This block stands in the middle of an air gripper, holds two fixed piston rods and distributes the air. X along, Y back from mid-width, Z from the gripper's base; mm.
- Housing: seat at Z 19.4, 12.07 long; 9.975 slot below for centring. M2.5 screws rise 5.2 into the block at (3.6, 8.7), (−3.6, −8.7). Pinion top at Z 14 must be held down.
- Rods, on axis Z 29.2: flanges on X ±6; heads 9.535 × 2.5; M2 screws at Y ±6.7, 4.2 deep; pull 184 N each.
- Air tubes: ends 2.5, from X ±0.6; 4 mm shoulders at X ±2.6; seals 2.5 × 1.
- Front: two M3 hose fittings, washers 7. Lower feeds the tubes, upper the space round them; 8 bar.
- Jaws stop against X ±6.
- Cover: inside width 22.4, rests at Z 40.2, one M2.5 screw at centre.
- 600 a year.

Two separate air paths must reach both rods inside 12 mm of length. I mill the block from 7075-T6 flat bar and hard anodise it.

Each port is drilled straight in from the front and meets a riser that leads to the level of the rods. The lower riser starts under the block, the upper one on top, and a pressed 2.5 mm ball plugs each. From there 1.5 mm galleries run to both sides: opening air on the axis, closing air 3.7 mm in front of it, where it enters the rod seats beside the tube seals. The ports are 8.4 mm apart, so 7 mm washers fit.

The tube stops leave a 1.2 mm web between them. The seats have 30 degree lead-ins for the O-rings.

A 9.91 mm boss centres the block in the slot. It reaches down to Z 14.2, 0.2 mm above the pinion, and so keeps it in place. The block is 22.2 mm wide, 0.1 mm clear of the cover on each side.

The model, in CadQuery:

```python
"""Centre block."""

import math
import cadquery as cq

EDGE, FINE_EDGE = 0.3, 0.2  # broken edges and lead-ins; the same on thin walls
SEAL_LEAD = 30  # degrees, on the lead-ins that a seal passes
PLAY = 0.04
PRESS = 0.03
COAT = 0.025  # hard anodising; half of it grows outward, so a bore or slot closes by this much
TWO_COAT_PLAY = PLAY + 2 * COAT
DRILL_POINT = 140
M2, M2_5, M3, M4, M5 = 2, 2.5, 3, 4, 5
PITCH = {M2: 0.4, M2_5: 0.45, M3: 0.5, M4: 0.7, M5: 0.5}  # ISO metric threads; only M5 is fine
TAP_RUN_OUT = 1.6  # pitches of core hole under a thread
REAM_STOCK, REAM_RUN_OUT = 0.2, 0.7
HOUSING_H = 20
NECK_W = 10
SEAT_DEPTH = 0.6  # cross seat of the centre block
BLOCK_SCREW_X = 3.6
BLOCK_SCREW_Y = 8.7
BLOCK_L = 12
BLOCK_W, BLOCK_TOP, BLOCK_BEVEL = 22.2, 40.2, 1.2
BLOCK_Z = HOUSING_H - SEAT_DEPTH
PORT_ZS = (26, 34.4)  # M3 ports: open, close
AXIS_Z = 29.2  # of the cylinders
PORT_THREAD_L, AIRWAY_D = 4, 1.5
GALLERY_Y = -3.7  # closing air to both rods
AIRWAY_DEPTHS = [BLOCK_W / 2 + y + EDGE for y in (0, GALLERY_Y)]
BOSS_D, BOSS_Z = NECK_W - TWO_COAT_PLAY, 14.2  # pilot in the T-slot, which also holds the pinion down
BALL_D, BALL_SEAT_L, RISER_D = 2.5, 4, 1.6  # a riser leads from each port to the level of the axis, and a ball plugs it
RISERS = ((0, BOSS_Z, -1), (GALLERY_Y, BLOCK_TOP, 1))  # y and z of the mouth, and whether it looks up or down
BLOCK_THREAD_L, COVER_THREAD_L, ROD_THREAD_L = 6, 5.3, 5.5
GROOVE_DEPTH, GROOVE_W = {1: 0.8, 1.5: 1.32}, {1: 1.3, 1.5: 2}
HEAD_D = 9.6
HEAD_SEAT_L = 2.8
ROD_SCREW_Y = 6.7
TUBE_END_D = 2.5
TUBE_PASS = 2.6
TUBE_X = 0.6
TUBE_SPIGOT_L = 2
TUBE_POCKET_D = TUBE_END_D + 2 * GROOVE_DEPTH[1]
TUBE_POCKET_X = TUBE_X + TUBE_SPIGOT_L - GROOVE_W[1]  # floor of the seal's pocket in the block, which the tube's shoulder closes
SIDES = (1, -1)


def point_length(d):
    """Height of a drill's point."""
    return d / 2 / math.tan(math.radians(DRILL_POINT / 2))


def core_depth(size, thread_length):
    """Depth of the core hole for a blind thread."""
    return thread_length + TAP_RUN_OUT * PITCH[size]


def pilot_size(d):
    """The drill that goes before a reamer."""
    return round(d - REAM_STOCK, 1)


def lead_length(angle, edge=EDGE):
    """Length of a lead-in that stands at this angle to its axis."""
    return edge / math.tan(math.radians(angle))


def facing(origin, outward):
    """A place on a face, with z pointing out of the metal."""
    return cq.Plane(origin=origin, normal=outward).location


def turned(points):
    """A round tool from its half section, given as radii and heights."""
    return cq.Workplane("XZ").polyline(points).close().revolve(360, (0, 0, 0), (0, 1, 0))


def bore(d, depth):
    """A plain flat-bottomed hole."""
    return cq.Workplane("XY").circle(d / 2).extrude(-depth)


def drilled(d, depth, mouth=0):
    """A drilled hole with its point, and a 90 degree countersink out to mouth."""
    points = [(0, 0)]
    if mouth:
        points += [(mouth / 2, 0), (d / 2, -(mouth - d) / 2)]
    else:
        points += [(d / 2, 0)]
    points += [(d / 2, -depth), (0, -depth - point_length(d))]
    return turned(points)


def tapped(size, length):
    """A countersunk metric thread with its core hole."""
    core = drilled(size - PITCH[size], core_depth(size, length), size + EDGE)
    return core.union(bore(size, length))


def reamed(d, length):
    """A countersunk reamed hole with its pilot hole."""
    pilot = drilled(pilot_size(d), length + REAM_RUN_OUT, d + 2 * EDGE)
    return pilot.union(bore(d, length))


def seat(d, depth, lead=45, edge=EDGE):
    """A flat-bottomed bore with a lead-in."""
    return turned([
        (0, 0),
        (d / 2 + edge, 0),
        (d / 2, -lead_length(lead, edge)),
        (d / 2, -depth),
        (0, -depth),
    ])


block = (
    cq.Workplane("XY", origin=(0, 0, BLOCK_Z))
    .box(BLOCK_L, BLOCK_W, BLOCK_TOP - BLOCK_Z, centered=(True, True, False))
    .edges("|X and >Z").chamfer(BLOCK_BEVEL)
    .edges("|Y and <Z").chamfer(EDGE)  # lead-in to the cross seat
)
boss = (
    cq.Workplane("XY", origin=(0, 0, BOSS_Z))
    .circle(BOSS_D / 2).extrude(BLOCK_Z - BOSS_Z)
    .edges("<Z").chamfer(EDGE)
)
block = block.union(boss)

# Seats of the rod heads, of the tube seals and of the tubes
for side in SIDES:
    end_face = facing((side * BLOCK_L / 2, 0, AXIS_Z), (side, 0, 0))
    head_floor = facing((side * (BLOCK_L / 2 - HEAD_SEAT_L), 0, AXIS_Z), (side, 0, 0))
    pocket = seat(TUBE_POCKET_D, BLOCK_L / 2 - HEAD_SEAT_L - TUBE_POCKET_X, SEAL_LEAD, FINE_EDGE)
    block = (
        block
        .cut(seat(HEAD_D, HEAD_SEAT_L, SEAL_LEAD).val().moved(end_face))
        .cut(bore(TUBE_PASS, BLOCK_L / 2 - TUBE_X).val().moved(end_face))
        .cut(pocket.val().moved(head_floor))
    )

# Galleries: the opening air on the axis, the closing air in front of it
galleries = (
    cq.Workplane("YZ", origin=(0, 0, AXIS_Z))
    .pushPoints([(0, 0), (GALLERY_Y, 0)])
    .circle(AIRWAY_D / 2).extrude(BLOCK_L, both=True)
)
block = block.cut(galleries)

# Ports
for z, depth in zip(PORT_ZS, AIRWAY_DEPTHS):
    place = facing((0, -BLOCK_W / 2, z), (0, -1, 0))
    block = block.cut(tapped(M3, PORT_THREAD_L).val().moved(place))
    block = block.cut(drilled(AIRWAY_D, depth).val().moved(place))

# Ball seats and risers
for y, z, way in RISERS:
    place = facing((0, y, z), (0, 0, way))
    block = block.cut(reamed(BALL_D - PRESS, BALL_SEAT_L).val().moved(place))
    block = block.cut(drilled(RISER_D, abs(AXIS_Z - z)).val().moved(place))

# Screws
for end in SIDES:
    for side in SIDES:
        place = facing((end * BLOCK_L / 2, side * ROD_SCREW_Y, AXIS_Z), (end, 0, 0))
        block = block.cut(tapped(M2, ROD_THREAD_L).val().moved(place))
for side in SIDES:
    place = facing((side * BLOCK_SCREW_X, side * BLOCK_SCREW_Y, BLOCK_Z), (0, 0, -1))
    block = block.cut(tapped(M2_5, BLOCK_THREAD_L).val().moved(place))
block = block.cut(tapped(M2_5, COVER_THREAD_L).translate((0, 0, BLOCK_TOP)))

result = block
```
